A sleeved cable bundle rises out of a fixed upright tube in the middle of a robot and turns with the arm above. Grit must not fall into the tube.

- Datum: the top of the tube's plastic bush, on the tube's axis. The bush is 66 mm across, with a 52 mm opening whose upper edge is rounded to 5 mm.
- The bundle is 32 mm across. A rubber-lined clip on the turning side holds it, up to 2.1 mm off the axis.
- The clip's lower edge is 7 mm above the datum.
- The bundle turns 175° either way; whatever closes the gap must not rub hard on the bush or cut the sleeve.
- Traces of grease and wet quartz dust are present.
- One per machine, 200 machines a year.

The collar can turn with the bundle, so it needs no bearing or seal lip, only a small gap. I make it a flat ring of NBR, which stands grease and is soft against the sleeve.

It is 6 mm thick. Glued up against the clip's rubber lining with cyanoacrylate, it leaves 1 mm over the bush, so it doesn't rub. The glue is needed, as the bore alone wouldn't keep it from sinking. The 32 mm bore fits the bundle without a gap. At 70 mm outside, its edge is still 33 mm from the tube's axis on the near side when the bundle sits 2.1 mm off centre. The opening's edge is at 26 mm, but its rounding starts at 31 mm, so grit would have to travel only 2 mm inward through the narrow gap before the way widens and slopes down into the tube.

The ring is cut from sheet by laser, which needs no mould for 200 a year. It keeps falling grit out, but isn't watertight.

The model, in build123d:

```python
"""Dust collar. It is drawn over the trunk's sleeve, and turns with it over the mouth of the cable tube.
The origin lies in its underside, on its own axis: 1 mm above the brief's datum and up to 2.1 mm beside it. z points up."""

import math
from build123d import *

COLLAR_D, COLLAR = 70, 6
CLIP_SIZES = {"Trunk": 32, "Arm": 25, "Branch": 20, "Lead": 16, "Tool": 22}


def outline(points):
    """A sketch through corners (x, y) or (x, y, radius)."""
    if sum(a[0] * b[1] - a[1] * b[0] for a, b in zip(points, points[1:] + points[:1])) < 0:
        points = points[::-1]
    corners, ends, edges = [Vector(p[0], p[1]) for p in points], [], []
    for k, (p, point) in enumerate(zip(corners, points)):
        back, on = (corners[k - 1] - p).normalized(), (corners[(k + 1) % len(points)] - p).normalized()
        radius, half = sum(point[2:]), math.radians(back.get_angle(on)) / 2
        ends.append((p + back * (radius / math.tan(half)), p + on * (radius / math.tan(half))))
        if radius:
            edges.append(Edge.make_three_point_arc(ends[-1][0], p + (back + on).normalized() * (radius / math.sin(half) - radius), ends[-1][1]))
    edges += [Edge.make_line(a[1], b[0]) for a, b in zip(ends, ends[1:] + ends[:1]) if (a[1] - b[0]).length > 1e-6]
    face = Face(Wire(edges))
    return Sketch([face if face.normal_at().Z > 0 else -face])


def oblong(x0, x1, y0, y1, *radius):
    return [(x0, y0, *radius), (x1, y0, *radius), (x1, y1, *radius), (x0, y1, *radius)]


def turned(profile, on=Plane.XY, mode=Mode.ADD):
    """Revolves corners (radius, height) or (radius, height, fillet) about the plane's normal."""
    revolve(Plane(on.origin, on.x_dir, -on.y_dir) * outline(profile), Axis(on.origin, on.z_dir), mode=mode)


with BuildPart() as part:
    turned(oblong(CLIP_SIZES["Trunk"] / 2, COLLAR_D / 2, 0, COLLAR))

result = part.part
```
